Two of these, one on each side, stiffen the column of a pipetting machine, whose head pushes up with 1,900 N at 131 mm in front of the column's middle. Heights are from the base's top, depths from the column's middle, in mm. Base and shelf lie 346 apart and are held with M5 screws at depths ±35. Between the two parts stands an upright 173 wide, with M5 threads in its edges at heights 40, 170 and 300 and 6 mm dowels standing out 7 at heights 70 and 270. The housing's inner faces are 193 apart; its M3 screws come at depths ±26.5, height 13. Front and rear panels, 109 apart, take M3 screws at heights 32 and 300, the rear one also at 145. A grease gun must reach a screw 33 in front of the middle at height 300. The yearly need is 600.

The space between upright and housing is (193 - 173) / 2 = 10 mm, which sets the thickness. The depth does the work, so the part fills all 109 mm between the panels. Two of them take 1,900 x 131 N mm at 1,900 x 131 / (2 x 9.5 x 109² / 6) = 6.6 MPa. The screws to the upright sit at mid-depth, where bending stress is lowest.

Above a 26 mm foot the outer face is cut back by 0.5 mm. The housing then bears only where it is screwed on and slides freely over the rest.

One drawing serves both sides. For that the grease hole of 12 mm is drilled at both +33 and -33 mm, and both edges get all three M3 threads. It is milled from aluminium 6061 plate and black anodised. The M5 heads are sunk so that they clear the housing.

The model, in OpenSCAD:

```openscad
// Rib. Both ribs are alike; +x is the outer face.

$fn = 96;
eps = 0.01;

function grid(us, vs) = [for (u = us, v = vs) [u, v]];
function pair(a, middle = 0) = [middle - a, middle + a];

// by thread size
PITCH = [[3, 0.5], [4, 0.7], [5, 0.8], [6, 1]];
CLEAR = [[3, 3.4], [4, 4.5], [5, 5.5], [6, 6.6]];
HEAD_ROOM = [[3, 6], [4, 8], [5, 10]];

PIN_FIT = 0.02;
SHEET = 1.5;
GUIDE_H = 16;
DOWEL_D = 6;
FOOT_H = 18;
BASE_T = 12;
BASE_TOP = FOOT_H + BASE_T;
M5_SINK = 5.5;
COLUMN_Y = 75;
REAR_Y = 187;
FRAME_Y = (COLUMN_Y + REAR_Y) / 2;
FRAME_W = REAR_Y - COLUMN_Y - 2 * SHEET;
SIDE_SCREWS = grid(pair(26.5, FRAME_Y), [43]);  // [y, z]
FRAME_TOP = 376;
RIB_T = 10;
UPRIGHT_T = 12;
FRAME_H = FRAME_TOP - BASE_TOP;
UPRIGHT_FRONT = FRAME_Y - UPRIGHT_T / 2;
RIB_FEET = pair(35, FRAME_Y);  // y
RIB_SCREWS = grid([FRAME_Y], [70, 200, 330]);  // [y, z]
PANEL_SCREWS = [62, 330];  // z
RIB_DOWELS = grid([FRAME_Y], [100, 300]);  // [y, z]
RIB_LAND = 26;  // the housing is screwed to the ribs' feet, and clears the rest
RIB_RELIEF = 0.5;
BRIDGE_T = 22;
BRIDGE_Y = UPRIGHT_FRONT - GUIDE_H - BRIDGE_T / 2;
GREASE_WAY_D = 12;  // through the ribs to the screw, with the head down
GREASE_WAY_Z = 330;
SUPPLY_Z = 175;
REAR_SCREWS = concat(PANEL_SCREWS, [SUPPLY_Z]);  // z

// Places on the outer face, at [y, z] of the frame.
module on_side(points) {
    for (p = points)
        translate([RIB_T / 2, p[0] - FRAME_Y, p[1] - BASE_TOP])
            rotate([0, 90, 0])
                children();
}

// Places on the bottom and the top, at y of the frame.
module on_ends(ys) {
    for (y = ys) {
        translate([0, y - FRAME_Y, 0])
            rotate([180, 0, 0])
                children();
        translate([0, y - FRAME_Y, FRAME_H])
            children();
    }
}

// Places on the front and rear edges, at z of the frame.
module on_edges(zs) {
    for (z = zs, side = [-1, 1])
        translate([0, side * FRAME_W / 2, z - BASE_TOP])
            rotate([-90 * side, 0, 0])
                children();
}

// The tools go down from z = 0.
module drill(d, depth) {
    translate([0, 0, -depth])
        cylinder(d = d, h = depth + eps);
}

module tap(m, depth) {
    pitch = lookup(m, PITCH);
    drill(m, depth);
    drill(m - pitch, depth + 3 * pitch);
}

module counterbore(m, sink, depth) {
    drill(lookup(m, CLEAR), depth);
    drill(lookup(m, HEAD_ROOM), sink);
}

module dowel_way(depth) {
    drill(DOWEL_D + PIN_FIT, depth);
}

module rib() {
    difference() {
        translate([-RIB_T / 2, -FRAME_W / 2, 0])
            cube([RIB_T, FRAME_W, FRAME_H]);

        translate([RIB_T / 2 - RIB_RELIEF, -FRAME_W / 2 - eps, RIB_LAND])
            cube([2 * RIB_RELIEF, FRAME_W + 2 * eps, FRAME_H]);

        on_side(RIB_SCREWS) counterbore(5, M5_SINK, RIB_T + eps);
        on_side(SIDE_SCREWS) tap(3, 5.5);
        on_side(RIB_DOWELS) dowel_way(RIB_T + eps);
        on_side(grid(pair(FRAME_Y - BRIDGE_Y, FRAME_Y), [GREASE_WAY_Z]))
            drill(GREASE_WAY_D, RIB_T + eps);

        on_ends(RIB_FEET) tap(5, 11);
        on_edges(REAR_SCREWS) tap(3, 7.5);
    }
}

rib();
```
